The upper surface of a small aircraft's centre wing panel is to be designed. Its chord is 256 mm, and the surface rises to 21.9 mm above the chord line. Measured from the aircraft's centreline, nylon end ribs show their flanges from 526 mm outward on both sides. Foam cores follow the surface 1.14 mm below it. Between them, from 54.6 to 105.4 mm behind the leading edge, lies a carbon box on each side, whose flat top is 20 mm above the chord line. The nylon ribs and a nylon centre piece lie 1.5 mm below the surface, but for a land 23 mm long in the middle of each, at 1.14 mm, and grow 0.3 mm more than the skin over the whole chord. Between its side ribs the centre piece is hollow, and carries the skin on webs along the span, every 23 mm from 22 to 206 mm behind the leading edge. The lower skins meet it along the chord line. Lift at 3 g is about 0.4 kPa, and a hand presses on the middle to seat the wing. Sun heats it to 70 °C, frost cools it to -20 °C. 100 a year are needed.

With foam, carbon or nylon behind most of it, the skin needs little stiffness of its own but a smooth, weatherproof face. ASA stands sunlight and forms well. I vacuum-form it in a female tool, so that the outer face takes the tool's accuracy, and paint it.

The skin is 0.95 mm thick. That leaves 0.19 mm for glue over the foam and the lands, 0.16 to 0.9 mm over the flat top of the carbon box, which the glue must fill, and 0.55 mm over the rest of the nylon, enough for an elastic glue that gives as the nylon grows. Bonding all over matters: 45 K of sun stretches ASA by about 0.4 %, and a wide unsupported sheet would buckle. One place misses this: over the centre piece the webs end at 206 mm, and leave the skin bare from there to the trailing edge's glue at 253 mm. A strip 47 mm wide buckles at 0.16 to 0.27 %, depending on how firmly its edges are held, so it can ripple in the sun. I therefore ask the centre piece's designer for one more web like the others, 229 mm behind the leading edge, before that piece is made. That leaves 24 mm at most, and as the buckling strain goes with the inverse square of the width, such a strip holds to at least 0.16 x (47 / 24)² = 0.6 %. The skin's own shape stays the same, and it is to be glued to this web as to the others. Until the centre piece has the web, the miss stands.

It is one piece, 1,051 mm long, so no seam crosses the middle. Each end stops 0.55 mm short of the rib's flange for the same glue. The edge at the chord line leaves the shape open below, and it lifts straight out of the tool. Over the last 3 mm the skin is bevelled to 0.4 mm for a thin trailing edge.

The model, in CadQuery:

```python
"""Centre top skin."""

import math
import cadquery as cq

ROOT_CHORD = 256
FOIL_TOP = 0.085
EDGE = 0.8  # the land that every trailing edge ends in
SKIN = 0.95
BOND = 0.09
ELASTIC = 0.55  # line of elastic polyurethane glue between the skin and the nylon centre piece and end ribs, which grow 0.3 more over the chord at 70 C
BOOM_X, BOOM_HALF = 557, 27
CENTRE_HALF = BOOM_X - BOOM_HALF
FLANGE = 4


def thickness(u):
    return 2.969 * math.sqrt(u) - 1.26 * u - 3.516 * u**2 + 2.843 * u**3 - 1.036 * u**4


def half_foil(u, height, chord):
    return height * chord * thickness(u) + EDGE / 2 * u**4


def foil_line(chord, height, inset=0):
    fine = [(chord * u, half_foil(u, height, chord)) for u in ((1 - math.cos(math.pi * k / 280)) / 2 for k in range(281))]
    if inset:
        fine = [(y + inset * (b[1] - a[1]) / math.dist(a, b), z - inset * (b[0] - a[0]) / math.dist(a, b)) for a, (y, z), b in zip(fine, fine[1:], fine[2:])]
        fine = [p for p in fine if p[1] > 0.02]
        fine = [(fine[0][0] - 0.01, 0), *fine[1:-1], (fine[-1][0] + 0.02 / height, 0)]
    ys, points = [y for y, _ in fine], []
    for k in range(15):
        y = ys[0] + (ys[-1] - ys[0]) * (1 - math.cos(math.pi * k / 28))
        i = min(sum(v <= y for v in ys), len(ys) - 1)
        (y0, z0), (y1, z1) = fine[i - 1], fine[i]
        points.append((y, BOND + max(z0 + (z1 - z0) * (y - y0) / (y1 - y0), 0)))
    return points


CENTRE_SKIN_X = CENTRE_HALF - FLANGE - ELASTIC

inside = (
    cq.Workplane("YZ", origin=(-CENTRE_SKIN_X, 0, 0))
    .spline(foil_line(ROOT_CHORD, FOIL_TOP, SKIN), parameters=list(range(15)))
    .close()
    .extrude(2 * CENTRE_SKIN_X)
)

result = (
    cq.Workplane("YZ", origin=(-CENTRE_SKIN_X, 0, 0))
    .spline(foil_line(ROOT_CHORD, FOIL_TOP), parameters=list(range(15)))
    .lineTo(ROOT_CHORD, BOND)
    .close()
    .extrude(2 * CENTRE_SKIN_X)
    .cut(inside)
)
```
